- A knob for the bass, treble and balance controls of a stereo amplifier, turned with two fingers and read at a glance.
- Datum: the shaft's axis, at the panel's front face (mm).
- Shaft: 6 mm, straight knurl of 18 teeth 0.3 deep, 10 long, split by a 1 mm slit that stands upright at mid-travel. The knurl starts at a shoulder 8 behind the datum, where the knob's back should lie.
- Panel: 2.5 thick, with a 22.5 hole that the knob passes through without touching.
- Turns 150° each way from twelve o'clock. Fingers may force it against the stop with 0.2 N m.
- It is pushed on by hand at assembly and must pull off for repair.
- Three per amplifier: 60,000 a year.

Push-on fit and hand removal call for a hub that gives, so the knob is moulded in ABS with a toothed, slit hub. The slit lies across the shaft's own split, so that both can spring.

The first 4 mm of bore are a plain lead-in of 6.2. The next 6 grip the knurl at 5.92, which is 0.08 tight. Forced against the stop, the teeth carry 0.2 / 0.00285 = 70 N. With those lost at the slits left out, that is about 3 MPa on their flanks. The pull-off force has to be tested.

The outside is 21.5 at the back and tapers by 2° a side, which leaves about 0.7 to the panel's hole. At 22 high it stands 14 proud for the fingers.

The skirt is hollow, with a 1.6 wall and a 2 mm front. An index line 0.9 wide and 0.4 deep marks twelve o'clock.

The part in CadQuery (millimetres):

```python
"""Round knob. The origin is on the shaft's axis at the knob's back, 8 behind the panel's front face;
z points toward the user and y to twelve o'clock."""

import math

import cadquery as cq

KNOB_D = 21.5
ROUND_H = 22
WALL = 1.6
DRAFT = 0.5
PLAY = 0.1
KNOB_GRIP = 0.08
LEAD_IN = 4
SHAFT_D = 6
TEETH = 18
KNURL_DEPTH = 0.3
KNURL_L = 10


def taper(d, z0, z1, draft=1):
    """A drafted round, of that diameter at z0."""
    cone = cq.Solid.makeCone(d / 2, d / 2 - (z1 - z0) * draft / 57, z1 - z0, pnt=cq.Vector(0, 0, z0))
    return cq.Workplane(obj=cone)


def knurled(d, z0, length):
    """A length of the controls' straight knurl."""
    points = []
    for i in range(2 * TEETH):
        r = d / 2 - KNURL_DEPTH * (i % 2)
        angle = math.pi * i / TEETH
        points.append((r * math.cos(angle), r * math.sin(angle)))
    return cq.Workplane("XY", origin=(0, 0, z0)).polyline(points).close().extrude(length)


def knob(d, height, draft, edge):
    """A hollow knob with a toothed hub, slit across the shaft's split so that both give."""
    slit = cq.Workplane("XY").rect(12, 1.5).extrude(KNURL_L, taper=DRAFT)
    return (
        taper(d, 0, height, draft)
        .faces(">Z").edges().fillet(edge)
        .cut(taper(d - 2 * WALL, 0, height - 2, draft))
        .union(taper(8.6, 0, height - 2, -1))
        .cut(taper(SHAFT_D + 2 * PLAY, 0, LEAD_IN))
        .cut(knurled(SHAFT_D - KNOB_GRIP, LEAD_IN, KNURL_L - LEAD_IN))
        .cut(slit)
        .cut(taper(4.6, KNURL_L, height - 2))
    )


part = knob(KNOB_D, ROUND_H, 2, 0.6)
radius = KNOB_D / 2
length = 5

mark = cq.Workplane("XY", origin=(0, radius, ROUND_H)).box(0.9, 2 * length, 0.8)

result = part.cut(mark)
```
